Spray hose of 8 mm outside diameter runs along each rotor arm of a crop drone and has to be held near the hinge, so that it follows the arm when it folds. The arm is a carbon tube, 50 mm across, which mustn't be drilled here; seen along it, the hose's axis lies 30 mm to one side and 20 mm below the tube's axis, and the holder can be slipped on from the tube's free end. It carries only the hose's weight and small tugs, in sun and crop chemicals, and 1,200 a year are wanted.

Without a hole in the tube, the clip has to grip by friction. It is a slit ring of 50 mm bore, 3.5 mm thick and 10 mm wide, closed by an M3 screw through two ears below. The slit is 2.2 mm, which gives the screw room to tighten.

The hose runs through a closed eye of 8 mm bore with a 2.5 mm wall. It can't jump out when the arm folds, though it has to be threaded through. The eye stands about 1 mm off the ring, and a 4 mm wide stalk joins the two.

The volume pays for a small mould, and PA6-GF30 keeps its grip better than soft plastic. The mould parts at mid-width, so ring and eye draw along the tube's direction, each with a slight taper. Only the screw's hole lies across that, and a slide forms it.

CAD program (FreeCAD, mm):

```python
"""Hose clip."""

import math

import FreeCAD as App
import Part
from FreeCAD import Vector

TUBE_D = 50
CLIP_W = 10
CLIP_SCREW_Z = -35
HOSE_D = 8
HOSE_EYE = (30, -20)
DRAFT = 1
X, Y, Z = Vector(1, 0, 0), Vector(0, 1, 0), Vector(0, 0, 1)


def outline(*points):
    """A flat face through points (x, y, z)."""
    points = [Vector(*p) for p in points]
    return Part.Face(Part.makePolygon(points + points[:1]))


def drafted(x0, x1, y0, y1):
    """A block from z = 0 up to half the clip's width, its sides drafted inwards."""
    h = CLIP_W / 2
    d = h * math.tan(math.radians(DRAFT))
    wires = []
    for inset, z in ((0, 0), (d, h)):
        a, b = x0 + inset, x1 - inset
        c, e = y0 + inset, y1 - inset
        wires.append(Part.makePolygon([
            Vector(a, c, z), Vector(b, c, z), Vector(b, e, z), Vector(a, e, z), Vector(a, c, z),
        ]))
    return Part.makeLoft(wires, True, True)


CLIP_LUGS_W = 10
eye = Vector(*HOSE_EYE, 0)

bore = TUBE_D / 2
ring = outline(
    (0, -bore, 0),
    (0, -bore - 3.5, 0),
    (0, -bore - 3.4, CLIP_W / 2),
    (0, -bore - 0.05, CLIP_W / 2),
).revolve(Vector(0, 0, 0), Z, 360)

legs = [
    drafted(1, CLIP_LUGS_W / 2, -42, -27),
    drafted(-CLIP_LUGS_W / 2, -1, -42, -27),
]

arm = drafted(27, eye.Length, -2, 2)
arm.rotate(Vector(0, 0, 0), Z, math.degrees(math.atan2(eye.y, eye.x)))

boss = Part.makeCone(HOSE_D / 2 + 2.5, HOSE_D / 2 + 2.4, CLIP_W / 2, eye)
hose_hole = Part.makeCone(HOSE_D / 2, HOSE_D / 2 + 0.1, CLIP_W / 2, eye)

slit = outline(
    (1.1, -20, 0),
    (1.2, -20, CLIP_W / 2),
    (-1.2, -20, CLIP_W / 2),
    (-1.1, -20, 0),
).extrude(Y * -24)

half = ring.multiFuse(legs + [arm, boss]).removeSplitter()
half = half.cut(hose_hole).cut(slit)

part = half.fuse(half.mirror(Vector(0, 0, 0), Z)).removeSplitter()
clip_hole = Part.makeCylinder(
    3.4 / 2, CLIP_LUGS_W + 2, Vector(-CLIP_LUGS_W / 2 - 1, CLIP_SCREW_Z, 0), X
)

result = part.cut(clip_hole)
Part.show(result)
```
